Holds a zoom camera's window from inside a sealed box, against an O-ring that is squeezed by 0.5 mm.

- Glass: 88 mm across, 6 thick, its inner face flush with the plate around it. The camera needs a clear view of 78 mm.
- Plate: can be tapped M3 to a depth of about 7 mm. Its flat inner face ends 54 mm below the window's centre and 59 mm above it.
- Two toes of an equipment tray touch the plate low down on either side. The space between them is 106 mm, central to the window.
- Outside pressure may exceed inside pressure by 0.2 bar, which puts 108 N on the glass.
- Dry nitrogen, -30 to 55 °C.
- 60 a year, from a shop that avoids special tooling.

Since the glass lies flush, a flat ring of sheet presses glass and plate alike, with no step to machine. I cut it by laser from 3.04 mm 5052, with all holes in the same run.

The outside is a 104 mm square with 12 mm corners. It passes between the tray's toes with 1 mm on each side and stays 2 mm inside the plate's lower edge. A square leaves its corners free for screws, where a round ring of that width would have only 8 mm beyond the glass.

The opening is 80 mm. It stays 1 mm outside the view all round and laps 4 mm over the glass.

Four M3 screws on an 84 mm square hold it. They stand 59 mm from the centre, well outside the glass at 44. At 0.2 bar each takes 27 N besides the push of the O-ring.

CAD program (FreeCAD, mm):

```python
"""Right window clamp."""

import FreeCAD as App
import Part
from FreeCAD import Vector

CLEARANCE = {3: 3.4, 4: 4.5, 5: 5.5, 6: 6.6, 8: 9, 12: 13.5}
ZOOM_WINDOW = (0, -48, 78)
CLAMP_T = 3.04
RIGHT_CLAMP_W = 104
RIGHT_CLAMP_PITCH = 84


def corners(w, h, at=(0, 0)):
    return [(at[0] + i * w / 2, at[1] + j * h / 2) for i in (-1, 1) for j in (-1, 1)]


def drill(shape, points, d, depth):
    holes = [Part.makeCylinder(d / 2, depth, Vector(x, y, 0)) for x, y in points]
    return shape.cut(holes)


def rounded(w, h, r, t):
    plate = Part.makeBox(w, h, t, Vector(-w / 2, -h / 2, 0))
    upright = [e for e in plate.Edges if e.BoundBox.ZLength > t / 2]
    return plate.makeFillet(r, upright)


def make_right_window_clamp():
    part = rounded(RIGHT_CLAMP_W, RIGHT_CLAMP_W, 12, CLAMP_T)
    part = drill(part, [(0, 0)], ZOOM_WINDOW[2] + 2, CLAMP_T)
    part = drill(part, corners(RIGHT_CLAMP_PITCH, RIGHT_CLAMP_PITCH), CLEARANCE[3], CLAMP_T)
    return part


result = make_right_window_clamp()
Part.show(result)
```
